A servo motor's rear end, 5,000 a year, closes the stator and carries rear bearing, encoder, cover and power connector. From the stator's end face and the shaft axis (x across, y up, mm), it meets a cross-shaped stack 155 wide with arms 101 wide, 4 mm dowels at (±71.5, 0) and M6 tie screws at (±65, ±40) pulling 8 kN each; windings and leads reach back 28, and a bearing 52 across lies from 10 to 25, with a 150 N spring in the next 3. The encoder needs a 50 bore and three M3 threads on a 60 circle, one uppermost, 45 back; the cover a 76 pilot and four M4 threads on a 99 circle, on the diagonals, 43 back; the connector a flat at y = 78 with a 19 hole for its leads and four M3 threads 22.6 apart, centred 23 back at x = -8; an earth lug one M4 thread; the leads of the winding's temperature sensor a 4 hole to the encoder's side at (0, -34.5). The bearing brings 425 N, at 110 °C, in dust and splashes.

So many seats on one hollow body suit a die casting, here in A380. The joint face, bearing seat and dowel holes are machined in one chucking, so that the shaft runs true to the stator.

The 4 mm floor lies 39 mm back, behind the windings and leads. The bearing hub stands forward from it on six ribs. Its seat is 52.02 mm, loose enough for the spring to slide the outer ring. The spring rests on a lip 3 mm thick. The opening behind it is turned to the encoder's 50 mm over its last 3 mm.

The tie screws sit in 11 mm counterbores, 35 mm from the joint face, where the screw load goes down a column to the stack. The outside starts at the stack's 155 mm and falls to about 144 mm. A flat pad 79 mm wide carries the connector, and two inner ribs give its screws more depth.

The model, in FreeCAD:

```python
"""Rear shield. z = 0 is the joint face, and z runs back from it; sizes that end in _AT are stations behind the motor's front flange face, which lies 183 ahead of the joint face."""

import math
import FreeCAD as App
import Part
from FreeCAD import Vector

HALF = 77.5  # half the width
SHIELD_AT = 183
BARRIER_AT = 226
STOCK, CAST_FILLET = 0.5, 1  # on cast faces that are machined, and at the roots of ribs and bosses
RIB, RIB_EDGE, RIB_ROOT = 50.5, 4, 7  # half the width of an arm of the cross, and its radii
ROOM_HALF, ROOM_RIB, ROOM_R, ROOM_FILLET = 72.5, 45.8, 67, 2.6  # inside of the castings
WALL = 4
TIE = (65, 40)
TIE_SEAT_AT = 218
DOWEL_X = 71.5
DOWEL_D = 4
DOWEL_L = 12
SHIELD_ROWS = [(0, 77.5, 50.5), (14, 76.7, 50.3), (29, 74.7, 50), (43, 71.8, 49.7)]  # z, half, rib
SHIELD_EDGE, COLLAR_D, COLLAR_H = 2, 14, 3
PAD_HALF, PAD_TOP, PAD_END_AT = 39.5, 78, 222
FIELD_X, FIELD_AT, FIELD_W, FIELD_L, FIELD_DEPTH, FIELD_CORNER = 21, 202, 24, 26, 0.3, 3  # sunk field beside the connector
REAR_BEARING, REAR_BEARING_AT = (25, 52, 15), 193  # 6205
SPRING_ROOM, LIP_T, LIP_BORE = 3, 3, 42
PILOT_D = 76
PILOT_H = 2
ENCODER_D = 50
ENCODER_CIRCLE = 60
COVER_CIRCLE = 99
SENSOR_WAY, SENSOR_WAY_D, SENSOR_WAY_L = (0, -34.5), 4, 10
EARTH = (34, 61)
EARTH_AT = 207
PLUG_X = -8
PLUG_AT = 206
PLUG_PITCH = 22.6
PLUG_HOLE = 19
PLUG_HOLE_L = 13
SHIELD_L = BARRIER_AT - SHIELD_AT
LIP_AT = REAR_BEARING_AT + REAR_BEARING[2] + SPRING_ROOM
REAR_SEAT, SHIELD_NOSE = REAR_BEARING[1] + 0.02, REAR_BEARING_AT - 0.5 - SHIELD_AT
X_AXIS, Z_AXIS = Vector(1, 0, 0), Vector(0, 0, 1)


def polar(r, degrees):
    return r * math.cos(math.radians(degrees)), r * math.sin(math.radians(degrees))


def around(diameter, count, start=0):
    return [polar(diameter / 2, start + 360 * k / count) for k in range(count)]


def quartered(points):
    """The points, and their copies at each quarter turn."""
    return [q for turn in (1, 1j, -1, -1j) for q in (((complex(*p) * turn).real, (complex(*p) * turn).imag) for p in points)]


def mirrored(points):
    """The points, and their images in both axes."""
    return [(sx * x, sy * y) for x, y in points for sx, sy in ((1, 1), (-1, 1), (-1, -1), (1, -1))]


def at(tool, points, z=0):
    """Copies of a tool at the points."""
    return [tool.translated(Vector(x, y, z)) for x, y in points]


TIES = mirrored([TIE])
DOWELS = [(DOWEL_X, 0), (-DOWEL_X, 0)]
ENCODER_SCREWS = around(ENCODER_CIRCLE, 3, 90)
COVER_SCREWS = around(COVER_CIRCLE, 4, 45)
PLUG_SCREWS = quartered([(PLUG_PITCH / 2, PLUG_PITCH / 2)])
COVER_TAP = (4, 3.3, 9.5, 11.5)
EARTH_TAP = (4, 3.3, 8.5, 10.5)
ENCODER_TAP = (3, 2.5, 6, 7.5)
PLUG_TAP = (3, 2.5, 6.5, 8)
DOWEL_SEAT = (DOWEL_D - 0.02, DOWEL_D - 0.2, DOWEL_L / 2 + 0.5, DOWEL_L / 2 + 1.5)  # reamed, not tapped


def joined(corners):
    """A closed wire through corners of one point (sharp) or three (an arc), with lines between them."""
    edges = []
    for k, corner in enumerate(corners):
        if len(corner) == 3:
            edges.append(Part.Arc(*corner).toShape())
        start, end = corner[-1], corners[(k + 1) % len(corners)][0]
        if start.distanceToPoint(end) > 1e-6:
            edges.append(Part.makeLine(start, end))
    return Part.Wire(edges)


def outline(points):
    """A closed wire through (x, y) points; a third number rounds that corner."""
    corners = []
    for k, (x, y, *radius) in enumerate(points):
        corner = Vector(x, y, 0)
        if radius:
            r = radius[0]
            back = (Vector(*points[k - 1][:2], 0) - corner).normalize()
            ahead = (Vector(*points[(k + 1) % len(points)][:2], 0) - corner).normalize()
            angle = back.getAngle(ahead) / 2
            reach = r / math.tan(angle)
            middle = corner + (back + ahead).normalize() * (r / math.sin(angle) - r)
            corners.append((corner + back * reach, middle, corner + ahead * reach))
        else:
            corners.append((corner,))
    return joined(corners)


def rectangle(width, height, radius):
    return outline([(x, y, radius) for x, y in mirrored([(width / 2, height / 2)])])


def bar(width, height, radius, length, taper):
    """A drafted bar along z that starts from a rounded rectangle."""
    inset = abs(length) * math.tan(math.radians(taper))
    end = rectangle(width - 2 * inset, height - 2 * inset, radius - inset).translated(Vector(0, 0, length))
    return Part.makeLoft([rectangle(width, height, radius), end], True, True)


def cutter(*points):
    """A round tool or core pin through (diameter, z) points, closed on the axis; a third number rounds that corner."""
    ends = [(0, z) for d, z, *_ in (points[-1], points[0]) if d]
    half = outline([(d / 2, z, *radius) for d, z, *radius in points] + ends)
    return Part.Face(half.rotated(Vector(), X_AXIS, 90)).revolve(Vector(), Z_AXIS, 360)


def tapped(thread, drill, depth, drill_depth):
    """A blind tapped hole that goes down from z = 0 and ends in the drill's point."""
    point = drill / 2 * math.tan(math.radians(20))
    return cutter((thread, 1), (thread, -depth), (drill, -depth), (drill, -drill_depth), (0, -drill_depth - point))


def cross(half, rib, edge, root, z=0):
    """The cross-shaped section of the body."""
    corners = quartered([(half, -rib), (half, rib), (rib, rib)])
    return outline([(x, y, r) for (x, y), r in zip(corners, 4 * [edge, edge, root])]).translated(Vector(0, 0, z))


def top_edges(shape):
    return max(shape.Faces, key=lambda f: f.CenterOfMass.z).Edges


def meeting_edges(shape, one, other):
    """The edges of a shape along which two of its parts meet."""
    found = []
    for e in shape.Edges:
        middle = Part.Vertex(e.valueAt((e.FirstParameter + e.LastParameter) / 2))
        if all(middle.distToShape(part)[0] < 0.001 for part in (one, other)):
            found.append(e)
    return found


def room(z0, z1, taper, boss, rib, radius):
    """The core of the casting, open at z0: a cross and a circle, less the dowels' bosses and blocks in the corners of the side arms."""
    r = ROOM_FILLET
    side = ROOM_HALF - r
    rise = math.sqrt((boss / 2 + r) ** 2 - (DOWEL_X - side) ** 2)
    lean = math.degrees(math.atan2(rise, DOWEL_X - side))
    run = math.sqrt((radius + r) ** 2 - (rib + r) ** 2)
    turn = math.degrees(math.atan2(rib + r, run))
    # Arcs as x, y, radius, first and last angle; the hollow ones run clockwise
    quarter = [
        (side, rise, r, -lean, 0),
        (side, TIE[1] - 7.5 - r, r, 0, 90),
        (TIE[0] - 0.5, TIE[1] - 0.5, 7, 270, 180),
        (TIE[0] - 7.5 - r, rib - r, r, 0, 90),
        (run, rib + r, r, 270, 180 + turn),
        (0, 0, radius, turn, 90 - turn),
        (rib + r, run, r, 270 - turn, 180),
        (rib - 4, ROOM_HALF - 4, 4, 0, 90),
    ]
    upper = [(DOWEL_X, 0, boss / 2, 180 + lean, 180 - lean), *quarter]
    upper += [(-x, y, size, 180 - b, 180 - a) for x, y, size, a, b in reversed(quarter)]
    arcs = upper + [(-x, -y, size, a + 180, b + 180) for x, y, size, a, b in upper]

    def section(z, inset):
        corners = []
        for x, y, size, a, b in arcs:
            size += inset if b < a else -inset
            corners.append([Vector(x, y, z) + Vector(*polar(size, angle), 0) for angle in (a, (a + b) / 2, b)])
        return joined(corners)

    core = Part.makeLoft([section(z0, 0), section(z1, (z1 - z0) * math.tan(math.radians(taper)))], True, True)
    return core.makeFillet(0.8, top_edges(core))


def gusset(r0, z0, r1, z1):
    """A drafted rib along +x whose round crest falls from z0 at radius r0 to z1 at r1."""
    section = outline([(-2.4, z1 - 1), (2.4, z1 - 1), (1.6, z0, 1.4), (-1.6, z0, 1.4)])
    section = section.rotated(Vector(), Vector(1, 1, 1), 120).translated(Vector(r0, 0, 0))  # from XY to YZ
    fall = Vector(r1 - r0, 0, z1 - z0)
    rib = Part.Face(section).extrude(fall * 1.1)
    return rib.common(Part.makeBox(2 * r1, 10, 2 * (z0 - z1), Vector(0, -5, z1)))


def rear_hub():
    """The bearing hub on its floor, with ribs and the bosses for cover and encoder."""
    floor, seat = SHIELD_L - WALL, REAR_SEAT
    plain = cutter((seat + 9, SHIELD_NOSE - STOCK), (seat + 11, floor, 2), (2 * ROOM_R - 10, floor), (2 * ROOM_R - 10, floor + 2))
    bosses = at(cutter((9.5, floor + 1), (8.5, SHIELD_L - COVER_TAP[3] - 2.5)), COVER_SCREWS)
    hub = plain.fuse(bosses)
    hub = hub.makeFillet(CAST_FILLET, meeting_edges(hub, plain, Part.makeCompound(bosses)))
    rib = gusset(seat / 2, 18 - floor, ROOM_R - 8, -1 - floor).rotated(Vector(), X_AXIS, 180)
    ribs = [rib.rotated(Vector(), Z_AXIS, 60 * k) for k in range(6)]
    ribbed = hub.fuse(ribs)
    ribbed = ribbed.makeFillet(CAST_FILLET, meeting_edges(ribbed, hub, Part.makeCompound(ribs)))
    return ribbed.fuse(at(cutter((8, floor + 1), (7, floor - 4)), ENCODER_SCREWS))


def shield_casting():
    """z = 0 is the finished front face; parted in front."""
    floor, seat, nose, lip = SHIELD_L - WALL, REAR_SEAT, SHIELD_NOSE, LIP_AT - SHIELD_AT
    rows, tie_seat = [(-STOCK, *SHIELD_ROWS[0][1:]), *SHIELD_ROWS[1:]], TIE_SEAT_AT - SHIELD_AT
    casting = Part.makeLoft([cross(half, rib, RIB_EDGE, RIB_ROOT, z) for z, half, rib in rows], True, False, False, 8)
    casting = casting.makeFillet(SHIELD_EDGE, top_edges(casting))
    # Connector pad
    pad = bar(2 * PAD_HALF + 1, 16, 1.5, PAD_END_AT - SHIELD_AT + STOCK, 0.8)
    casting = casting.fuse(pad.translated(Vector(0, PAD_TOP + 0.8 - 8, -STOCK)))
    casting = casting.fuse(at(cutter((COLLAR_D + 0.3, SHIELD_L - 3), (COLLAR_D, SHIELD_L + COLLAR_H)), TIES[:2]))
    # Seat of the cover, and the inside
    casting = casting.fuse(cutter((COVER_CIRCLE + 13, SHIELD_L - 1), (COVER_CIRCLE + 12, SHIELD_L + STOCK), (PILOT_D + 1.2, SHIELD_L + STOCK, 0.6), (PILOT_D + 0.8, SHIELD_L + PILOT_H + STOCK)))
    core = room(-STOCK, floor, 1.6, 9, ROOM_RIB + 1.5, ROOM_R + 3)
    inside = [cross(half - 3.2, rib + 3, RIB_EDGE, RIB_ROOT, z) for z, half, rib in [(-1, HALF + 1, RIB), *rows[1:]]]
    casting = casting.cut(core.common(Part.makeLoft(inside, True, False, False, 8)))
    casting = casting.fuse(rear_hub())
    casting = casting.fuse(at(cutter((10, floor + 1), (9, EARTH_AT - SHIELD_AT)), [EARTH]))
    # Ribs that take the connector's screws
    rib = bar(8, 8, 2, PLUG_AT - SHIELD_AT - PLUG_PITCH / 2 - 5 - floor, 1.5)
    casting = casting.fuse(at(rib, [(x, PAD_TOP - 7) for x in (PLUG_X - PLUG_PITCH / 2, PLUG_X + PLUG_PITCH / 2)], floor + 1))
    casting = casting.cut(cutter((seat - 0.6, nose - STOCK), (seat - 1.6, lip - STOCK, 0.6), (LIP_BORE + 0.3, lip - STOCK), (LIP_BORE, lip + 1), (LIP_BORE + 0.3, lip + LIP_T),
                                 (ENCODER_D - 1.8, lip + LIP_T, CAST_FILLET), (ENCODER_D - 0.8, SHIELD_L + PILOT_H + STOCK)))
    tie = cutter((10.4, -STOCK), (8.8, tie_seat - 6), (5.4, tie_seat - 4.5), (5, tie_seat + STOCK), (9.6, tie_seat + STOCK), (10.4, SHIELD_L + COLLAR_H))
    return casting.cut(at(tie, TIES))


seat, nose, lip, top, pilot = REAR_SEAT, SHIELD_NOSE, LIP_AT - SHIELD_AT, SHIELD_L + PILOT_H, PILOT_D - 0.05
shield = shield_casting().cut(Part.makeBox(4 * HALF, 4 * HALF, 10, Vector(-2 * HALF, -2 * HALF, -10)))
shield = shield.cut(cutter((seat + 12, nose - 2), (seat + 12, nose), (seat + 1, nose), (seat, nose + 0.5), (seat, lip)))
# Pilots for cover and encoder, and the holes
shield = shield.cut(cutter((0, top + 2), (COVER_CIRCLE + 15, top + 2), (COVER_CIRCLE + 15, SHIELD_L), (pilot, SHIELD_L), (pilot, top - 0.4), (pilot - 0.8, top),
                           (ENCODER_D + 0.8, top), (ENCODER_D, top - 0.4), (ENCODER_D, top - 3), (0, top - 3)))
shield = shield.cut(at(cutter((6.6, -1), (6.6, TIE_SEAT_AT - SHIELD_AT), (11, TIE_SEAT_AT - SHIELD_AT), (11, top + COLLAR_H)), TIES))
shield = shield.cut(at(tapped(*COVER_TAP), COVER_SCREWS, SHIELD_L))
shield = shield.cut(at(tapped(*ENCODER_TAP), ENCODER_SCREWS, top))
shield = shield.cut(Part.makeCylinder(SENSOR_WAY_D / 2, SENSOR_WAY_L, Vector(*SENSOR_WAY, top - SENSOR_WAY_L)))
shield = shield.cut(at(tapped(*DOWEL_SEAT).rotated(Vector(), X_AXIS, 180), DOWELS))
shield = shield.cut(at(tapped(*EARTH_TAP).rotated(Vector(), X_AXIS, 180), [EARTH], EARTH_AT - SHIELD_AT))
plug = Vector(PLUG_X, PAD_TOP, PLUG_AT - SHIELD_AT)
shield = shield.cut(Part.makeBox(4 * PAD_HALF, 2, 2 * SHIELD_L, plug - Vector(2 * PAD_HALF, 0, SHIELD_L)))
shield = shield.cut(Part.makeCylinder(PLUG_HOLE / 2, PLUG_HOLE_L, plug, Vector(0, -1, 0)))
plug_tap = tapped(*PLUG_TAP).rotated(Vector(), X_AXIS, -90)
shield = shield.cut([plug_tap.translated(plug + Vector(x, 0, z)) for x, z in PLUG_SCREWS])
field = rectangle(FIELD_W, FIELD_L, FIELD_CORNER).rotated(Vector(), X_AXIS, 90).translated(Vector(FIELD_X, PAD_TOP, FIELD_AT - SHIELD_AT))
shield = shield.cut(Part.Face(field).extrude(Vector(0, -FIELD_DEPTH, 0)))

result = shield.removeSplitter()
Part.show(result)
```
